Stones and stumps reach the drive motor of a crawler track between the tracks, so it needs a guard, which also ties the motor's mounting plate to the end of the side frame. Distances inboard are from the track's middle: the mounting plate lies at 66 to 78.7 mm, with a round edge of 91.96 mm radius about the sprocket axis and flanks that close in by 3.5° each; the frame's flat end plate stands 150.3 mm ahead of the axis and reaches 155 mm inboard. The motor's flange, 180 mm across, and its brake housing reach 121 mm inboard, the whole motor with its drain fitting reaches 320 mm, the track links turn at a radius of 108 mm, a jammed stone pulls the sprocket toward the frame with 23 kN at the track's middle, and 240 are needed a year.

One strip of S355, bent round the motor like a horseshoe, does both jobs, though as a guard only as far as 155 mm inboard: the round end takes the knocks, and the two flanks carry the load to the end plate. It is laser-cut and rolled in its middle only, so the flanks stay flat.

The outside radius is 100 mm, 8 mm inside the track links. With a 7.94 mm wall, the inside clears the mounting plate by 0.1 mm for welding and the motor's flange by 2 mm.

The strip is 117 mm wide, from 38 to 155 mm inboard, so it covers flange and brake housing and ends level with the end plate. That width also gives strength. The pull acts 96.5 mm from the middle of the strip, 2.2 kN m on two flanks of 7.94 × 117 mm: 61 MPa in bending and 12 MPa in compression. Across the bolt holes, one in each flank, it is 76 and 14 MPa. The inboard side stays open for the motor.

Alone, the strip would leave the motor bare from 155 to 320 mm inboard, with its valve and hose fittings, where stones and stumps can strike them. So it has four 13.5 mm holes for M12 bolts, two in each flank and 20 mm from the inboard edge, which are laser-cut with its outline. They hold a removable guard, which is asked of the undercarriage's designer: it laps the last 40 mm of the strip from outside, carries on to 325 mm inboard, 5 mm past the drain fitting, and is open toward the frame for the hoses. Until that guard is fitted, this end of the motor stays bare.

CAD program (FreeCAD, mm):

```python
"""Motor hood. The sprocket axis is x = y = 0, and the end plate lies toward -x.
z points inboard from the strip's outboard edge, which is 38 mm inboard of the track's middle."""

import FreeCAD as App
import Part
from FreeCAD import Vector
from math import cos, radians, sin

SPROCKET_X = 566
THICK = 12.7
FRAME_TAIL = 403
HOOD_R, HOOD_WALL, HOOD_TAPER, HOOD_START_Y, HOOD_EDGE_Y = 100, 7.94, 3.5, 38, 155
M12_CLEAR = 13.5
GUARD_HOLES_ALONG, GUARD_HOLE_EDGE = (35, 105), 20  # from the start of each flank, and from the inboard edge
HOOD_REACH = SPROCKET_X - FRAME_TAIL - THICK
HOOD_LEG = (HOOD_REACH - HOOD_R * sin(radians(HOOD_TAPER))) / cos(radians(HOOD_TAPER))

lean = radians(HOOD_TAPER)
sides = []
for r in (HOOD_R, HOOD_R - HOOD_WALL):
    x, y = -r * sin(lean), r * cos(lean)
    end_x, end_y = x - HOOD_LEG * cos(lean), y - HOOD_LEG * sin(lean)
    sides.append([
        Part.LineSegment(Vector(end_x, end_y, 0), Vector(x, y, 0)).toShape(),
        Part.Arc(Vector(x, y, 0), Vector(r, 0, 0), Vector(x, -y, 0)).toShape(),
        Part.LineSegment(Vector(x, -y, 0), Vector(end_x, -end_y, 0)).toShape(),
    ])
    if r == HOOD_R:
        outer_end = Vector(end_x, end_y, 0)
    else:
        inner_end = Vector(end_x, end_y, 0)

outer, inner = sides
top_end = Part.LineSegment(inner_end, outer_end).toShape()
bottom_end = Part.LineSegment(Vector(outer_end.x, -outer_end.y, 0), Vector(inner_end.x, -inner_end.y, 0)).toShape()
profile = Part.Face(Part.Wire(outer + [bottom_end] + inner[::-1] + [top_end]))
hood = profile.extrude(Vector(0, 0, HOOD_EDGE_Y - HOOD_START_Y))

for side in (1, -1):  # bolt holes for the removable guard, square to each flank
    start = Vector(-HOOD_R * sin(lean), side * HOOD_R * cos(lean), HOOD_EDGE_Y - HOOD_START_Y - GUARD_HOLE_EDGE)
    flank_dir = Vector(-cos(lean), -side * sin(lean), 0)
    normal = Vector(-sin(lean), side * cos(lean), 0)
    for along in GUARD_HOLES_ALONG:
        base = start + flank_dir * along - normal * (2 * HOOD_WALL)
        hood = hood.cut(Part.makeCylinder(M12_CLEAR / 2, 4 * HOOD_WALL, base, normal))

result = hood
Part.show(result)
```
